We need the hollow shaft of an encoder that is built and calibrated on its own, then pushed onto a motor. Heights are from the shoulder at the foot of the motor shaft's stub.

- The stub is 9.98 mm in diameter and 16 mm long, with an M4 thread in its end. A 2 mm pin stands out on one side at 2 mm height, to 7.3 mm from the axis; it sets the angle.
- Two bearings, 15 mm bore, at 5–10 and 12–17 mm.
- A glass disc, 14 mm bore and 1.1 mm thick, with its underside at 19 mm. It is centred while turning, then bonded.
- A ring magnet, 8 mm bore and 3 mm thick, from 21 mm, magnetised across. A sensor reads its field.
- The fixed part round the collar has a 22 mm bore, up to 18.2 mm.

2,500 rpm, about 87 °C, 8,000 a year.

Every seat is round and on one axis, so the hub is turned from bar. Free-cutting brass C360 machines quickly, and it doesn't draw off the ring magnet's field as steel would.

The 10 mm bore slides on the stub with 0.02 mm of play. It runs 1 mm deeper than the stub, so the hub seats on the shoulder and not on the stub's end. Beyond it a 4.5 mm hole takes one M4 screw, which clamps hub to shaft. A notch 2.05 mm wide and 3.5 mm deep in the mouth takes the pin.

Outside, 15.01 mm gives the bearings a light press. A 17 mm shoulder stops the rear one by its inner ring only. A 21 mm flange then carries the disc and clears the fixed bore by 0.5 mm.

The disc's seat is 13.8 mm, and the 0.2 mm of play is what allows centring. The magnet's seat is 7.95 mm, with room for adhesive.

CAD program (build123d, mm):

```python
"""Encoder hub. The encoder's own hollow shaft; the notch in its mouth takes the motor shaft's pin.

The shoulder at the foot of the stub, from which the brief counts heights, is at z = 166 here; z runs from there towards the magnet.
"""

from build123d import *

LEAD_IN = 0.5  # chamfer of bores, spigots and seats
TAPS = {3: (0.5, 3.4), 4: (0.7, 4.5), 6: (1, 6.6), 8: (1.25, 9)}  # thread: pitch, clearance hole
STUB_D = 10
STUB_Z = 166
SHAFT_END = 182
PIN_D = 2
ENCODER_BEARING = (15, 24, 5, 17.9, 2.4)
ENCODER_BEARINGS_Z = (171, 178)
ENCODER_GRIP = 0.01
ENCODER_WAVE_Z, ENCODER_SHOULDER_Z = (z + ENCODER_BEARING[2] for z in ENCODER_BEARINGS_Z)
HUB_SHOULDER_D, HUB_FLANGE_D, HUB_FLANGE_T, HUB_NOTCH_W, HUB_NOTCH_DEPTH = 17, 21, 1.5, PIN_D + 0.05, 3.5
DISC_Z = 185
DISC_BORE = 14
DISC_PLAY = 0.2
COUNTER_Z = 187
COUNTER_BORE = 8
COUNTER_T = 3
HUB_END, GLUE_PLAY = COUNTER_Z + COUNTER_T + 0.5, 0.05


def turned(points, rounds=()):
    """The body of revolution about z with this outline of (diameter, z); rounds lists (corner, radius)."""
    with BuildPart() as body:
        with BuildSketch(Plane.XZ) as section:
            with BuildLine():
                Polyline(*[(d / 2, z) for d, z in points], close=True)
            make_face()
            for (d, z), radius in rounds:
                fillet(section.vertices().sort_by_distance((d / 2, z))[0], radius)
        revolve(axis=Axis.Z)
    return body.part


DISC_SEAT_D, COUNTER_SEAT_D, HUB_BORE_END = DISC_BORE - DISC_PLAY, COUNTER_BORE - GLUE_PLAY, SHAFT_END + 1
HUB_D, HUB_COLLAR_Z = ENCODER_BEARING[0] + ENCODER_GRIP, DISC_Z - HUB_FLANGE_T
HUB_REAR = [(COUNTER_SEAT_D - 0.6, HUB_END), (COUNTER_SEAT_D, HUB_END - 0.3), (COUNTER_SEAT_D, COUNTER_Z), (DISC_SEAT_D - 0.6, COUNTER_Z), (DISC_SEAT_D, COUNTER_Z - 0.3),
            (DISC_SEAT_D, DISC_Z), (HUB_FLANGE_D, DISC_Z)]
HUB_FRONT = [(HUB_D - 0.6, STUB_Z), (HUB_D, STUB_Z + LEAD_IN), (HUB_D, ENCODER_SHOULDER_Z), (HUB_SHOULDER_D, ENCODER_SHOULDER_Z), (HUB_SHOULDER_D, HUB_COLLAR_Z), (HUB_FLANGE_D, HUB_COLLAR_Z)]
HUB_BORE = [(STUB_D + 2 * LEAD_IN, STUB_Z), (STUB_D, STUB_Z + LEAD_IN), (STUB_D, HUB_BORE_END), (TAPS[4][1], HUB_BORE_END)]

with BuildPart() as hub:
    add(turned([*HUB_REAR, *HUB_FRONT[::-1], *HUB_BORE, (TAPS[4][1], HUB_END)]))
    with BuildSketch(Plane.XY.offset(STUB_Z)):
        Rectangle(HUB_D, HUB_NOTCH_W, align=(Align.MAX, Align.CENTER))
    extrude(amount=HUB_NOTCH_DEPTH, mode=Mode.SUBTRACT)

result = hub.part
```
